At each end of a ball screw's thread, a polyurethane buffer catches the nut if it overruns. The buffer is a ring, 15.5 mm inside and 22 mm outside, and needs a firm backing that passes its force on along the screw's 12 mm journal. If someone winds the nut hard against it by hand, that force reaches about 4 kN.

At the rear, the backing has 3 mm between the buffer and a 6001 ball bearing. The bearing's inner ring is 17.1 mm across and turns with the screw; its outer ring starts at 17.7 mm and stands still. At the front, the force arrives through a 22 mm nylon piece and leaves through a retaining ring on the journal, about 15 mm across. One part should serve both ends, which makes 40,000 a year.

Both ends ask for a small ring with one step, which a press forms directly, so the collar is sintered steel.

It is 22 mm across, like the buffer, so the whole buffer is backed. The 12.1 mm bore slides over the journal. On the far side a nose, 17 mm across, stands out by 0.5 mm. It bears on the bearing's inner ring alone; a flat face would rub on the outer ring, which stands still. The same nose meets the retaining ring at the front. The total is 3 mm.

At the rear, the buffer presses further out than the nose supports, by about 2.1 mm on average. At 4 kN this bends the ring with 4000 x 2.1 / 2π = 1340 Nmm, or about 310 MPa at the edge of its bore. On the bearing, the nose sees 4000 / 112 mm² = 36 MPa.

At the front, the retaining ring supports the nose only out to about 15 mm, so the lever can reach 2.6 mm. That makes 4000 x 2.6 / 2π = 1660 Nmm, or about 390 MPa. Plain sintered carbon steel yields at about 250 MPa and would bend at either end. The collar must therefore be ordered in a sintered copper steel, hardened to a tensile strength of at least 550 MPa.

CAD program (CadQuery, mm):

```python
"""Stop collar. It backs an end buffer; its nose bears on the bearing's inner ring, or on the retaining ring at the tip."""

import cadquery as cq

JOURNAL = 12
STOP_D = 22
STOP_COLLAR = 3
COLLAR_NOSE = (17, 0.5)


d, high = COLLAR_NOSE
result = (
    cq.Workplane("XY")
    .circle(STOP_D / 2)
    .extrude(STOP_COLLAR - high)
    .union(cq.Workplane("XY").circle(d / 2).extrude(STOP_COLLAR))
    .cut(cq.Workplane("XY").circle((JOURNAL + 0.1) / 2).extrude(STOP_COLLAR))
)
```
